Joins a robot joint's reducer to the next arm link; 600 a year. Heights are from the seam between the links, positive toward the next link.

- Reducer output: 97 mm round, face at +3, twelve M5 threads on a 72 mm circle. A 3 mm dowel on the same circle, midway between two threads, stands 4 mm proud.
- The reducer's fixed body is 115 mm across up to the seam. Its fixed screw heads, on a 126 mm circle, end at -5.
- A spring-loaded lip seal for a 130 mm shaft sits from -4 to 0.
- Next link: bore 137 H7, over the hub up to +15. Sixteen M5 x 16 countersunk screws come in radially at +8. A 3 mm slot in its mouth, midway between two of them, must be met by a pin at +5. Seen from this link, the slot lies 165 degrees anticlockwise from the dowel.
- Wires run on the axis. They leave a 19 mm tube, stepped down to 18 mm, that ends at +1.5.
- Peak load: 400 N m of torque, or the same as tilt.
- Oil mist; the seal runs for the robot's life.

Pilot, seal land and rim must run true to one another, so all three are turned in one chucking. 7075-T6 gives strong threads, and hard anodising gives the lip a surface that wears slowly.

A 97 mm recess, 2 mm deep, centres the hub on the reducer. The dowel only sets the angle. It enters a radial slot, so it can't fight the recess.

The web is 6 mm thick. At 400 N m each M5 on the 72 mm circle passes 400 / 0.036 / 12 = 926 N. By friction at 0.15 that needs 6.2 kN of clamping a screw, so they must be tightened to a set torque.

Outside, the sixteen screws share 400 / 0.0685 = 5.8 kN, or 365 N each. The rim is 17.5 mm thick, so their threads are 12 mm deep and end blind.

A skirt reaches down to -4 as the seal's 130 mm land. It clears the reducer's body by 0.5 mm and the screw heads by 1 mm.

The part in CadQuery (millimetres):

```python
"""Output hub 32."""

import cadquery as cq

GAP = 0.5
BAND = 1
EASE = 0.5
PITCH = {2.5: 0.45, 3: 0.5, 4: 0.7, 5: 0.8, 6: 1, 8: 1.25, 10: 1.5, 12: 1.75}
CLEAR = {2.5: 2.9, 3: 3.4, 4: 4.5, 5: 5.5, 6: 6.6, 8: 9, 10: 11}
OUTPUT_Z, HUB_Z = 3, 1  # reducer's output face and the hub's underside, from the seam
SEAL = (4.5, 4)
PIN, PIN_Z, PIN_ANGLE = (3, 10), 5, 180  # the dowels that clock hubs and links
SLOT_RUN = 1
SLOT_PLAY = 0.03

tube = 19
seam_r = 75
screw, count = 5, 12
flange_d = 138
body = 115
output = (97, 72)  # outside, bolt circle
outside, top, pocket = 137, 15, 102
radial = (5, 16, 16)  # the link's screws: thread, length, number
HUB_PLAY = 0.04  # on the diameter; H7/g6 gives 0.014 to 0.079 at 137 mm

radial_z = (HUB_Z + top) / 2
web_z = OUTPUT_Z + screw + 1
land_d = flange_d + 1 - 2 * SEAL[0]


def output_hub_profile():
    """Its skirt is the land of the joint's seal, with a slow lead-in for the lip."""
    bore, pilot, inner, land, end = tube / 2 + 2, output[0] / 2, body / 2 + GAP, land_d / 2, -SEAL[1]
    rim, wall = (outside - HUB_PLAY) / 2, pocket / 2
    return [
        (bore, OUTPUT_Z + EASE), (bore + EASE, OUTPUT_Z),
        (pilot, OUTPUT_Z),
        (pilot, HUB_Z + EASE), (pilot + EASE, HUB_Z),
        (inner, HUB_Z),
        (inner, end + EASE), (inner + EASE, end),
        (land - EASE, end), (land, end + 1),
        (land, HUB_Z),
        (rim - EASE, HUB_Z), (rim, HUB_Z + EASE),
        (rim, top - EASE), (rim - EASE, top),
        (wall + EASE, top), (wall, top - EASE),
        (wall, web_z),
        (bore + EASE, web_z), (bore, web_z - EASE),
    ]


def outward(angle, r, z, d, depth):
    """A radial drill that enters at r and runs toward the axis."""
    return (
        cq.Workplane("YZ", origin=(r, 0, z))
        .circle(d / 2)
        .extrude(-depth)
        .rotate((0, 0, 0), (0, 0, 1), angle)
    )


hub = (
    cq.Workplane("XZ")
    .polyline(output_hub_profile())
    .close()
    .revolve(360, (0, 0, 0), (0, 1, 0))
)

web = cq.Workplane("XY", origin=(0, 0, web_z))
hub = (
    hub.copyWorkplane(web)
    .polarArray(output[1] / 2, 0, 360, count)
    .circle(CLEAR[screw] / 2)
    .cutBlind(-web_z)
)

thread, length, number = radial
depth = length - thread + 1
for k in range(number):
    angle = 360 * (k + 0.5) / number
    hub = hub.cut(outward(angle, outside / 2, radial_z, thread, depth))
    hub = hub.cut(outward(angle, outside / 2, radial_z, thread - PITCH[thread], depth + 3 * PITCH[thread]))

# The slot points at the hub's axis, so its dowel clocks the piece and leaves the centring to the pilot.
slot_d = PIN[0] + SLOT_PLAY
slot = (
    cq.Workplane("XY", origin=(0, 0, web_z))
    .center(output[1] / 2, 0)
    .slot2D(SLOT_RUN + slot_d, slot_d)
    .extrude(-web_z)
    .rotate((0, 0, 0), (0, 0, 1), 180 / count)
)
hub = hub.cut(slot)

# The outer end of the radial dowel enters a slot in the link's mouth.
hub = hub.cut(outward(PIN_ANGLE, seam_r - BAND - 0.5, PIN_Z, PIN[0], PIN[1] + 1))

result = hub
```
